Fix a battery holder to the outside of a bin's flat plastic rear wall, without tools or wet glue. The wall leans outward by 5 degrees, so the holder hangs slightly under it.

Heights run up the wall from the middle of its foot. The holder's back is flat, 53 mm wide and 49 mm high, and is centred at 27 mm. With its cells it weighs 58 g. Two solder lugs stand 1.6 mm out of its back, 24.5 mm to one side. Two screw heads on the wall, 22.2 mm either side of the middle and 7.7 mm up, stand 2.8 mm proud and must not touch the holder.

The free area on the wall is 40 mm wide, from 11 to 51 mm up. People will push cells in and pull them out. Indoor use, 2,000 a year.

A double-sided adhesive foam pad does the whole job in one piece: it fixes the holder and spaces it off the wall.

The screw heads set the thickness. They stand 2.8 mm proud, so 4 mm leaves 1.2 mm, and the solder lugs clear the wall by 2.4 mm. A 3 mm pad would leave only 0.2 mm, which soft foam can't guarantee when someone presses a cell in.

The same push sets the height. The lowest cell lies 9.3 mm up, and on a pad 20 mm high with its middle 29.3 mm up, of foam with a modulus of 0.5 MPa, a 10 N push there would tilt the holder by 0.08 rad and bring it 1.9 mm closer at the screw heads, 0.7 mm more than there is. So the pad is 38 mm high with its middle 31 mm up, from 12 to 50 mm. The holder then tilts by 0.013 rad and comes 0.4 mm closer, which leaves 0.8 mm.

The pad is 30 x 38 mm, inside the free area and well away from the lugs. The holder's weight is 0.57 N, so 1140 mm² carries about 0.5 kPa in shear. That low figure matters because the load is permanent and the wall leans the wrong way. The pull of removing cells is still to be tested.

The outline is a plain rectangle with 0.5 mm corners, blanked from sheet on a steel-rule die.

The part in CadQuery (millimetres):

```python
"""Holder pad. The origin is the middle of its face on the wall, 31 up from the wall's foot; y runs up the wall and z away from it."""

import cadquery as cq

PAD = (30, 38)  # high enough that a push on the lowest cell doesn't rock the holder onto the screw heads
PAD_R = 0.5
PAD_T = 4  # clears the lower screw heads by 1.2

pad = (
    cq.Workplane("XY")
    .rect(*PAD)
    .extrude(PAD_T)
    .edges("|Z")
    .fillet(PAD_R)
)

result = pad
```
